A camera of up to 0.5 kg looks out from this housing beside a robot's head, sealed to IP54. Measure from the tilt axis: z forward along the line of sight, y up, x across. A hub carries the housing by one side wall, with a 31.96 mm spigot on the tilt axis and four M4 screws on a 43 mm circle, at 45° to y and z, which also clamp the camera's sheet tray inside. The hub's flange is bedded in non-setting sealant, and its screws have a sealing patch on the thread. The tray is 180 mm long, centred on the axis, 54 mm wide, and reaches from y = −42 to 30. In front, a lamp needs room up to y = 44 and a small motor down to y = −53. Separate plates close both ends over 1 mm gaskets, and a breather with an M8 × 1 thread must face away from the head. Left and right pods should share the part: 120 a year.

The housing has one section from end to end, so I saw it from an extruded 6063 profile. A folded box would have a seam to seal along its whole length.

Outside it is 70 × 114 mm with 3 mm walls, which leaves 108 mm of height for lamp and motor. The corners are solid inside, and an M3 thread 9 mm deep in each end of each corner takes the end plates, so no screw enters the sealed room there. The same section is the gasket's land.

The length is 202 mm, from −93 to 109, so the tray fits with space in front for the lens.

One side wall has a 32 mm bore for the hub's spigot and four 4.5 mm holes; the opposite wall has the breather's thread. The section is symmetrical, so a half turn about the line of sight makes the other hand.

The part in build123d (millimetres):

```python
"""Pod body."""

import math
from collections import namedtuple
from build123d import *

UP = (0, 0, 1)
DOWN = (0, 0, -1)
RIGHT = (1, 0, 0)
LEFT = (-1, 0, 0)
BOTH = (1, -1)
ABOVE = (Align.CENTER, Align.CENTER, Align.MIN)
PITCH = {1.6: 0.35, 2: 0.4, 3: 0.5, 4: 0.7, 5: 0.8, 6: 1, 8: 1.25}  # ISO 261 coarse
CLEARANCE = {1.6: 1.8, 2: 2.4, 3: 3.4, 4: 4.5, 5: 5.5, 6: 6.6, 8: 9}  # ISO 273 medium
COUNTERBORE = {1.6: 3.5, 3: 6.5, 4: 8, 5: 10, 6: 11, 8: 15}  # for ISO 4762 heads
COUNTERSINK = 2.24  # ISO 10642 head over thread
Holes = namedtuple("Holes", "points along d depth screw thread pitch sunk cone blind reamed", defaults=(0, 0, 0, 0, 0, False, False))


def clear(m, points, along, depth, sunk=0, cone=False):
    """Clearance holes for screws of size m: plain, counterbored `sunk` deep, or countersunk."""
    return Holes(points, along, CLEARANCE[m], depth, m, sunk=sunk, cone=round(COUNTERSINK * m, 2) * cone)


def tapped(m, points, along, depth, blind=False, pitch=None):
    """Threads `depth` long; blind ones are drilled three pitches deeper."""
    pitch = pitch or PITCH[m]
    return Holes(points, along, round(m - pitch, 2), depth + math.ceil(3 * pitch) * blind, m, depth, pitch, blind=blind)


def circle(d, angles, x=0):
    angles = [360 * k / angles for k in range(angles)] if isinstance(angles, int) else angles
    return [(x + d / 2 * math.cos(math.radians(a)), d / 2 * math.sin(math.radians(a))) for a in angles]


def corners(u, v, at=(0, 0)):
    return [(at[0] + a * u, at[1] + b * v) for a in BOTH for b in BOTH]


def on_x(x, points):
    return [(x, u, v) for u, v in points]


def on_z(z, points):
    return [(u, v, z) for u, v in points]


DIAGONAL = (45, 135, 225, 315)
POD = (70, 114)
POD_R = 4
POD_WALL = 3
POD_FRONT = 109
POD_BACK = 93
POD_SCREWS, PORT_D, VENT_Z = corners(29, 51), 8, 28  # pod pieces: z along the line of sight, y up
POD_SPIGOT = 32
POD_HUB_SCREWS = circle(43, DIAGONAL)
POD_HOLES = [clear(4, on_x(-POD[0] / 2, POD_HUB_SCREWS), RIGHT, POD_WALL), tapped(8, [(POD[0] / 2, 0, VENT_Z)], LEFT, POD_WALL, pitch=1),
             tapped(3, on_z(POD_FRONT, POD_SCREWS), DOWN, 9, blind=True), tapped(3, on_z(-POD_BACK, POD_SCREWS), UP, 9, blind=True)]


def facing(point, way):
    """A place whose z points that way."""
    return Plane(origin=point, z_dir=way).location


def drill(patterns):
    """Cuts the hole patterns out of the part that is being built."""
    for h in patterns:
        with Locations(*[facing(p, h.along) for p in h.points]):
            Cylinder(h.d / 2, h.depth, align=ABOVE, mode=Mode.SUBTRACT)
            if h.thread:
                Cylinder(h.screw / 2, h.thread, align=ABOVE, mode=Mode.SUBTRACT)
            if h.sunk:
                Cylinder(COUNTERBORE[h.screw] / 2, h.sunk, align=ABOVE, mode=Mode.SUBTRACT)
            if h.cone:
                Cone(h.cone / 2, h.screw / 2, (h.cone - h.screw) / 2, align=ABOVE, mode=Mode.SUBTRACT)


def pod_section():
    with BuildSketch() as room:
        Rectangle(POD[0] - 2 * POD_WALL, POD[1] - 2 * POD_WALL)
        with Locations(*POD_SCREWS):
            RectangleRounded(PORT_D, PORT_D, 3, mode=Mode.SUBTRACT)
        with Locations(*corners(POD[0] / 2 - POD_WALL, POD[1] / 2 - POD_WALL)):
            RectangleRounded(PORT_D + 6, PORT_D + 6, 3, mode=Mode.SUBTRACT)
    with BuildSketch() as section:
        RectangleRounded(*POD, POD_R)
        add(room.sketch, mode=Mode.SUBTRACT)
    return section.sketch


with BuildPart() as body:
    extrude(Plane.XY.offset(-POD_BACK) * pod_section(), POD_FRONT + POD_BACK)
    with Locations(facing((-POD[0] / 2, 0, 0), RIGHT)):
        Cylinder(POD_SPIGOT / 2, POD_WALL, align=ABOVE, mode=Mode.SUBTRACT)
    drill(POD_HOLES)

result = body.part
```
